The needle of an audio level meter has to be seen at a glance and must hardly load the movement.

- It sits on a 1.4 mm stem, on a shoulder 2 mm across.
- The scale's line is 33.7 mm from the axis at mid-scale and 37.5 at the ends. The dial lies 0.8 mm below.
- Inertia, painted: at most 5 g mm². The timing of the whole movement depends on it.
- Behind the axis it carries a sliding balance weight with a 1.15 mm bore, centred about 5.6 mm out and 2.9 long. The case wall is 8.9 mm from the axis.
- Posts 10.5 mm from the axis stop it at either end.
- A magnet lies close below the hub.
- Quantity: 50,000 a year.

Inertia grows with the cube of the length, so the blade has to be light and taper outward. I use aluminium strip, 0.2 mm thick. The blade narrows from 0.7 mm at the axis to 0.4 at the tip, 36 mm out, and comes to about 4 g mm² bare. Steel of this shape would have nearly 12 and would be drawn by the magnet.

The tip crosses the scale's line at mid-scale and stops 1.5 mm short of it at the ends.

Hub, blade and tail are one flat blank from a progressive die. The eyelet is 2.8 mm across with a 1.5 mm hole, and is cemented on the shoulder. The tail is 1.1 mm wide and 7.5 long. Its diagonal is 1.12 mm, so the weight just slides on it.

Red paint makes it stand out. Eyelet and tail are masked, because cement and lacquer must hold there.

CAD program (FreeCAD, mm):

```python
"""Pointer."""

import FreeCAD as App
import Part
from FreeCAD import Vector

POINTER_L, POINTER_T, BLADE_ROOT, BLADE_TIP = 36, 0.2, 0.7, 0.4
EYELET_D, EYELET_HOLE, TAIL_W, TAIL_L = 2.8, 1.5, 1.1, 7.5

blade = Part.Face(Part.makePolygon([
    Vector(-BLADE_ROOT / 2, 0, 0),
    Vector(BLADE_ROOT / 2, 0, 0),
    Vector(BLADE_TIP / 2, POINTER_L, 0),
    Vector(-BLADE_TIP / 2, POINTER_L, 0),
    Vector(-BLADE_ROOT / 2, 0, 0),
])).extrude(Vector(0, 0, POINTER_T))
tail = Part.makeBox(TAIL_W, TAIL_L, POINTER_T, Vector(-TAIL_W / 2, -TAIL_L, 0))

# Turned so that the seam of the cylinder lies inside the blade
eyelet = Part.makeCylinder(EYELET_D / 2, POINTER_T).rotated(Vector(0, 0, 0), Vector(0, 0, 1), 90)

pointer = eyelet.multiFuse([blade, tail]).removeSplitter()
corners = [e for e in pointer.Edges if abs(e.Vertexes[0].Z - e.Vertexes[-1].Z) > POINTER_T / 2]
pointer = pointer.makeFillet(0.15, corners)
pointer = pointer.cut(Part.makeCylinder(EYELET_HOLE / 2, POINTER_T))

result = pointer
Part.show(result)
```
